Behind the calf of a powered leg sits a stiff support that two straps close round the shin.

Datum: middle of the support's rear face; x sideways, y up.

- It is carried by a flat clamp, 30 mm wide, with M5 threads at x = ±10, y = ±15.
- Two straps, at y = ±30, are held on each side by hardware with 4.2 mm holes, for 4 mm rivets. They run forward along the calf at about x = ±63.
- Pull: 820 N forward, shared by both sides.
- An 8 mm pad is glued inside. Calves are 340 to 470 mm round.
- The edges lie close to the wearer's leg, so no sharp corners.
- 120 a year, with no budget for press tools.

Each side's straps pull with 410 N, 53 mm outside the screws: 21.7 N m. In a sheet 98 mm high and 3 mm thick, less two screw holes, that gives about 166 MPa. 6061-T6 yields at around 270, so 3 mm is enough.

The shell has a 36 mm flat for the clamp, then a 45° bend and a 16 mm flat on each side. It stays open in front and leaves the different calf sizes to the straps. The inner bend radius is 32 mm, over ten times the thickness, so the sheet can be rolled in its hard condition.

All holes are cut in the flat blank: four of 5.5 mm for the clamp's screws, and two of 4.2 mm near each end for the strap hardware. A round notch 12 mm deep parts each end into two tabs, one for each strap. The four outer corners are rounded to 5 mm. So are the four where the notches meet the ends: a plain notch leaves them sharp, at about 110°, which the brief forbids.

The model, in FreeCAD:

```python
"""Shank shell."""

import math
import FreeCAD as App
import Part
from FreeCAD import Vector

CLAMP_STUD = 15
CLAMP_BOLTS = [(a * CLAMP_STUD, b * 10) for a in (-1, 1) for b in (-1, 1)]
SHANK_CUFF = (35, 36, 16, 60, 106, 60)
FORK = (36, 12)
SHANK_SHELL_BOLTS = [(y, -x) for x, y in CLAMP_BOLTS]
SHELL_T = 3
RIVET_HOLE = 4.2
CLEAR = {2.5: 2.9, 3: 3.4, 4: 4.5, 5: 5.5, 6: 6.6, 8: 9}
Y = Vector(0, 1, 0)
Z = Vector(0, 0, 1)

r, middle, slant, _, height, pitch = SHANK_CUFF
thickness, width, corner, angle = SHELL_T, height - 8, 5, 45


def shell_holes(bolts):
    """Holes (x, y, d) in the middle flat, and holes (distance from either end, y, d)."""
    return [(x, y, CLEAR[5]) for x, y in bolts], [*((slant / 2, s * pitch / 2, RIVET_HOLE) for s in (-1, 1)), (FORK[1] - FORK[0] / 2, 0, FORK[0])]


def hole(d, spot, way):
    return Part.makeCylinder(d / 2, thickness + 2, spot - way, way)


def bend_point(s, t, a):
    """Point on the bend of side s, at t from the outer face, where the heading is a."""
    a = math.radians(a)
    return Vector(s * (middle / 2 + (r - t) * math.sin(a)), 0, r - (r - t) * math.cos(a))


def strip_ends(back):
    """Both places on the strip's outer face that lie `back` from its ends, each with the way into the strip."""
    c, s = math.cos(math.radians(angle)), math.sin(math.radians(angle))
    return [(bend_point(side, 0, angle) + Vector(side * c, 0, s) * (slant - back), Vector(-side * s, 0, c)) for side in (1, -1)]


def strip():
    """A strip that lies on XY in its middle and is rolled up at its sides."""
    ends, edges = dict(zip((1, -1), strip_ends(0))), []
    end_point = lambda s, t: ends[s][0] + ends[s][1] * t
    # Along the outer face to the end at +x, and back along the inner face.
    for s, t in ((1, 0), (-1, thickness)):
        a, b, c = [bend_point(-s, t, angle * f) for f in (1, 0.5, 0)]
        d, e, f = [bend_point(s, t, angle * f) for f in (0, 0.5, 1)]
        edges += [Part.LineSegment(end_point(-s, t), a).toShape(),
                  Part.Arc(a, b, c).toShape(),
                  Part.LineSegment(c, d).toShape(),
                  Part.Arc(d, e, f).toShape(),
                  Part.LineSegment(f, end_point(s, t)).toShape(),
                  Part.LineSegment(end_point(s, t), end_point(s, thickness - t)).toShape()]
    profile = Part.Face(Part.Wire(edges))
    profile.translate(Y * (-width / 2))
    return profile.extrude(Y * width)


holes, end_holes = shell_holes(SHANK_SHELL_BOLTS)
cutters = [hole(d, Vector(x, y, 0), Z) for x, y, d in holes]
for back, y, d in end_holes:
    cutters += [hole(d, spot + Y * y, way) for spot, way in strip_ends(back)]
part = strip().cut(cutters).removeSplitter()

# The corners where the notches meet the ends are rounded like the outer ones.
tips = [spot + way * (thickness / 2) for spot, way in strip_ends(0)]
corners = [e for e in part.Edges
           if any(math.hypot(e.CenterOfMass.x - tip.x, e.CenterOfMass.z - tip.z) < 1e-3 for tip in tips)]
result = part.makeFillet(corner, corners)
Part.show(result)
```
